Between a drone's plastic gear and its rotor shaft sits a small hub. It takes the gear's torque to the shaft and spaces the propeller above the bearing. The datum is the bearing's top face.
- Shaft: 4 mm, with flats 3.2 mm apart that start at the datum in two shoulders. The hub slides on by hand.
- Bearing: the inner ring is 5.2 mm outside and turns; the shield and the 8 mm outer ring stand still.
- Gear: acetal, 3.2 mm wide, its bore 6.92 mm round with flats 5.92 mm apart, pressed on from above. Its underside belongs at 1.1 mm.
- The propeller's 6.8 mm stem stands on the hub at 4.7 mm, and a nut clamps the stack.
- Peak torque is 0.045 N m, at up to 5,300 rpm.
- 120,000 a year.

The nut's clamp runs through this piece, so it must not creep. Free-cutting brass holds its length and turns quickly from bar.

The lower nose is 5.2 mm across and 0.5 mm high. It bears on the inner ring and the shaft's shoulders only, and lifts the rest clear of the standing shield. Above it an 8.5 mm flange ends at 1.1 mm and seats the gear. The body is 7 mm with flats 6 mm apart, 0.08 mm over the gear's bore, and the top edge of its round sides is chamfered to start the press. That chamfer ends at 6.4 mm across, so it misses the flats: left sharp, their top edges would overlap the gear's bore by 0.04 mm a side and shave the acetal. These two edges therefore have a 0.3 mm chamfer of their own. It starts at 4.4 mm, just above the gear, and leaves the flats 5.4 mm apart at the top, where the gear's 5.92 mm drops over them freely.

The bore is broached to the shaft's shape with 0.05 mm of play, so the hub goes on without force on the bearing. At 0.045 N m the shaft's flats bear about 10 MPa at their edges. At the flats, 1.4 mm of brass remains between bore and outside, and 1.1 mm at the top of their chamfer.

The model, in CadQuery:

```python
"""Gear hub."""

import cadquery as cq

SHAFT_D = 4
RING_D = 5.2
SHAFT_FLATS = 3.2
SLIP = 0.05
HUB_NOSE, HUB_FLANGE, HUB_L, HUB_D, HUB_FLATS, HUB_FLANGE_D = 0.5, 1.1, 4.7, 7, 6, 8.5
UP = (True, True, False)


def flatted(d, flats, length):
    bar = cq.Workplane("XY").circle(d / 2).extrude(length)
    return bar.intersect(cq.Workplane("XY").box(d + 1, flats, length, centered=UP))


hub = (
    cq.Workplane("XZ")
    .polyline([(0, 0), (RING_D / 2, 0), (RING_D / 2, HUB_NOSE), (HUB_FLANGE_D / 2, HUB_NOSE), (HUB_FLANGE_D / 2, HUB_FLANGE), (HUB_D / 2, HUB_FLANGE),
               (HUB_D / 2, HUB_L - 0.3), (HUB_D / 2 - 0.3, HUB_L), (0, HUB_L)])
    .close()
    .revolve(360, (0, 0), (0, 1))
)
hub = hub.cut(flatted(SHAFT_D + SLIP, SHAFT_FLATS + SLIP, HUB_L))  # it slides on the shaft's flats
hub = hub.cut(
    cq.Workplane("XY", origin=(0, 0, HUB_FLANGE))
    .pushPoints([(0, side * (HUB_FLATS / 2 + 1)) for side in (1, -1)])
    .box(10, 2, HUB_L, centered=UP)
)
hub = hub.cut(  # a square bar on its corner chamfers the flats' top edges by 0.3
    cq.Workplane("YZ")
    .pushPoints([(side * HUB_FLATS / 2, HUB_L) for side in (1, -1)])
    .polygon(4, 2 * 0.3)
    .extrude(5, both=True)
)

result = hub
```
